- The part carries a micromanipulator sideways from a stand, and lets it slide and tilt before it is clamped.
- Datum: rod axis.
- Two slit clamps grip it, both bored 12.06 mm. The stand's clamp is 20 mm long and the manipulator's 18 mm.
- The clamps' centres must be adjustable from 19 mm, where they touch, to at least 130 mm, with both fully on the rod.
- Load: 9 N of weight, 23 mm beyond the centre of the manipulator's clamp, and 5 N from a hand on the knobs at the same place.
- The user watches the needle under a microscope, so bending under the hand matters.
- Clamped and moved often, in a dry laboratory.
- Needed: 400 a year.

Stiffness settles the material, because the clamps already fix the diameter at 12 mm. The two clamps need 130 + 10 + 9 = 149 mm. I make the rod 165 mm long, which allows 146 mm between centres.

At that setting the load stands 146 + 23 − 10 = 159 mm from the stand clamp's face. A 5 N push bends a steel rod by FL³/3EI = 0.03 mm. Aluminium would give about 0.1 mm, which is plain to see under a microscope. Stress is no concern: 14 N × 159 mm over a section modulus of 170 mm³ is 13 MPa.

Mild steel is therefore enough. Bright bar already has the diameter, so the lathe only faces the ends and cuts 0.6 mm chamfers, which lead the rod into the clamps. Chrome plating resists rust and the rubbing of the clamps.

The part in OpenSCAD (millimetres):

```openscad
// Cross rod.

$fn = 96;

rod_d = 12;  // the 12 mm rod that manipulator clamps fit
rod_y = [-17, 148];
chamfer = 0.6;

r = rod_d / 2;
length = rod_y[1] - rod_y[0];

rotate_extrude()
    polygon([
        [0, 0],
        [r - chamfer, 0],
        [r, chamfer],
        [r, length - chamfer],
        [r - chamfer, length],
        [0, length]
    ]);
```
